A router's base stands on six screw-adjusted feet, and each foot needs a seat in the bottom of its leg.

The leg is a welded steel box, open outward: two upright plates with 194 mm between them, joined by a cross web. Take the web's outer face and the plates' lower edges as datum. The foot's M20 spindle stands upright, midway between the plates and 105 mm out from the web. At the bottom the plates reach 150 mm out from the web, and their outer edges lean inward by 135 mm over 360 mm of height. A locknut, 30 mm across flats, tightens from above.

The worst foot carries 8 kN. The height is set by turning the spindle under load. Make 600 a year.

Turning the spindle has to raise the leg, so the seat itself carries the M20 thread, and the locknut clamps down on its top.

It is a plain rectangle of S235, 194 x 140 x 20 mm, plasma cut, tapped in a jig and painted after welding. The 194 mm fills the gap so that both ends weld to the plates, and one long edge butts against the web. At 140 mm it stops just short of the plates' sloping edges.

The thread lies 35 mm off the middle, toward the outside, because the foot stands 105 mm from the web.

Thickness comes from thread and bending. 20 mm is one diameter of thread. As a simple beam between the plates it sees 8,000 x 194 / 4 = 388 N m. Across the hole, 120 x 20² / 6 = 8,000 mm³ is left, so the stress is about 49 MPa. The web's support is not counted.

The model, in build123d:

```python
"""Leg sole. Its origin is the middle of its underside, which lies level with the plates' lower edges; -y points outward, and the web's outer face is at y = 70. WEB_Y and FOOT_Y are measured from the router's middle line."""

from typing import NamedTuple
from build123d import *

NZ = (0, 0, -1)
PITCH = {3: 0.5, 4: 0.7, 5: 0.8, 6: 1, 8: 1.25, 10: 1.5, 12: 1.75, 20: 2.5}  # ISO 261
LEAD_IN = 0.5
LEG_W = 210
LEG_T = 8
LEG_GAP = LEG_W - 2 * LEG_T
WEB_Y, SOLE_W, SOLE_T, FOOT_Y = 770, 140, 20, 875


class Holes(NamedTuple):
    """Like holes that start at points and run along way. sink is a counterbore's diameter and depth."""

    kind: str
    d: float
    points: list
    way: tuple
    depth: float
    blind: bool = False
    sink: tuple = (0, 0)
    pitch: float = 0

    @property
    def drilled(self):
        """The depth of a blind thread's core hole."""
        return self.depth + 3 * self.pitch

    @property
    def from_behind(self):
        return self._replace(points=[tuple(Vector(p) + Vector(self.way) * self.depth) for p in self.points], way=tuple(-c for c in self.way))


def tapped(size, points, way, depth, blind=False, pitch=None):
    return Holes("tapped", size, points, way, depth, blind, pitch=pitch or PITCH[size])


STANDING = (Align.CENTER, Align.CENTER, Align.MIN)


def drill(table):
    """Cuts a table of holes into the part being built."""
    for holes in table.values():
        with Locations(*[Plane(p, z_dir=holes.way) for p in holes.points]):
            Cylinder(holes.d / 2, holes.depth, align=STANDING, mode=Mode.SUBTRACT)
            if holes.sink[1]:
                Cylinder(holes.sink[0] / 2, holes.sink[1], align=STANDING, mode=Mode.SUBTRACT)
            if holes.blind and holes.pitch:
                Cylinder((holes.d - holes.pitch) / 2, holes.drilled, align=STANDING, mode=Mode.SUBTRACT)
            if holes.kind in ("bored", "reamed"):
                Cone(holes.d / 2 + LEAD_IN, holes.d / 2, LEAD_IN, align=STANDING, mode=Mode.SUBTRACT)


LEG_SOLE_HOLES = {"foot": tapped(20, [(0, WEB_Y + SOLE_W / 2 - FOOT_Y, SOLE_T)], NZ, SOLE_T)}

with BuildPart() as sole:
    Box(LEG_GAP, SOLE_W, SOLE_T, align=STANDING)
    drill(LEG_SOLE_HOLES)

result = sole.part
```
